Behind the mirror in a cupboard door we need a panel that protects the silvering and backs the soft pads that press the glass forward. The oak frame is 18 thick and the glass's rear face lies 3.3 behind its front; its opening, measured from the door's centreline and lower edge, is 162 to each side from 44 up to 438, then steps in to 121, and ends in a half-round head of radius 121 centred at 478. Cork strips 2 thick line the opening in places, the opening can close by up to 1.9 in height as the frame dries, and catches on the frame's back will lap the panel's edge, which must not stand out behind. Quantity: 20 a year, each removable to replace the glass.

If the frame shrank onto this panel, it would open the frame's joints, so the panel stays 2 clear all round and rests on the cork. That makes it 320 wide and 551 high, with a head of radius 119. Air of 2 at the crown covers the 1.9 by which the opening closes.

Plywood holds these sizes through the year, where a solid panel 320 wide would not. At 6 thick and flush with the frame's back, it leaves 18 − 6 − 3.3 = 8.7 for the pads, so a 12 mm foam pad is squeezed by about a quarter.

The outline is routed. A round cutter can't leave a sharp inside corner where the sides step in to the head, and a fillet of the cutter's 2.5 radius would leave only 1.8 to the frame's corner, short of the 2 kept all round. So the 5 mm cutter runs just into each of the two corners.

CAD program (CadQuery, mm):

```python
"""Backing. x = 0 is the door's centreline, z = 0 lies 58 above the door's lower edge, and y = 0 is the face toward the glass."""

import math
import cadquery as cq

FIT = 0.1
GAP = 1
CORNER = 2.5  # radius of routed inside corners
CUP_W = 410
SPRING = 484
STILE, RAIL, DOOR_H = 43, 44, SPRING - 2 * GAP
DOOR_R = CUP_W / 2 - STILE
HEAD_R = 107
HEAD_DROP = 4
OVERHANG = 14
SIGHT_X, SIGHT_LOW, SIGHT_HIGH, HEAD_Z = DOOR_R - OVERHANG, RAIL + OVERHANG, DOOR_H - RAIL - OVERHANG, DOOR_H - HEAD_DROP
GLASS_GAP = 2
BACKING_T = 6


def sight(grow):
    """The outline of the mirror's visible part, grown all round."""
    x, r, high = SIGHT_X + grow, HEAD_R + grow, SIGHT_HIGH - SIGHT_LOW + grow
    spring = HEAD_Z - SIGHT_LOW
    return (
        cq.Workplane("XZ")
        .moveTo(-x, -grow)
        .lineTo(x, -grow)
        .lineTo(x, high)
        .lineTo(r, high)
        .lineTo(r, spring)
        .threePointArc((0, spring + r), (-r, spring))
        .lineTo(-r, high)
        .lineTo(-x, high)
        .close()
    )


grow = OVERHANG - GLASS_GAP
backing = sight(grow).extrude(-BACKING_T)

# the cutter runs into each inside corner
inset = (CORNER - FIT) * math.sqrt(0.5)
x, z = HEAD_R + grow + inset, SIGHT_HIGH - SIGHT_LOW + grow + inset
backing = backing.pushPoints([(-x, z), (x, z)]).circle(CORNER).cutBlind(-BACKING_T)

result = backing
```
